Design the hub that carries a switch's outside handle through the box wall and joins it to the crank inside, turning 80 degrees in grease. Taking the wall's outer face as datum, the 21 mm bearing bore runs 4.5 mm inward through the wall and a backing plate, the crank lies against that plate's inner face, and the handle seats 7 mm outward; a wave washer of 28 mm outside and 21.7 mm inside diameter must work at 1 mm height against the wall, where it gives 60 N and keeps the handle from drifting. Two M5 screws, 5.5 mm to each side of the axis, pass through handle, hub and crank; the worst pull puts 13 N·m through the joint and up to 620 N across the bearing, and 2,000 hubs are needed a year.

Everything here is concentric except two screw holes, so the hub is turned from bar and drilled. Nothing on it is peened, which allows free-cutting 11SMnPb30; it is zinc plated.

The journal is 20.6 mm across, 0.4 mm under the bore. At 620 N the mean bearing pressure is 620 / (20.6 x 4.5) = 6.7 MPa, low for greased steel. The journal ends level with the backing plate's inner face, so the crank clamps onto it and still touches the plate. The washer can then pull the crank against the plate, and that friction holds the handle.

The flange begins 1 mm off the wall, which sets the washer's working height. Its 36 mm diameter covers the 28 mm washer and gives the handle a broad seat.

The 5.2 mm holes run right through. Each screw takes about 13 N·m / 11 mm = 1.2 kN, and 2.2 mm of steel remains between hole and journal surface.

The part in FreeCAD (millimetres):

```python
"""Hub."""

import FreeCAD as App
import Part
from FreeCAD import Vector

T = 1.5
PLATE = 3
M5_HOLE = 5.2
HUB_H = 7
HUB_D, JOURNAL, HUB_GAP, HUB_SCREWS = 36, 21, 1, [(0, -5.5), (0, 5.5)]
PLAY = 0.4
HUB_STEPS = -T - PLATE, [(JOURNAL - PLAY, T + PLATE + HUB_GAP), (HUB_D, HUB_H - HUB_GAP)]


def turned(z, steps):
    """A round piece from z upward, each step as (diameter, length)."""
    cylinders = []
    for d, length in steps:
        cylinders.append(Part.makeCylinder(d / 2, length, Vector(0, 0, z)))
        z += length
    return cylinders[0].multiFuse(cylinders[1:]).removeSplitter()


hub = turned(*HUB_STEPS)
for x, y in HUB_SCREWS:
    hub = hub.cut(Part.makeCylinder(M5_HOLE / 2, T + PLATE + HUB_H + 2, Vector(x, y, -T - PLATE - 1)))

result = hub
Part.show(result)
```
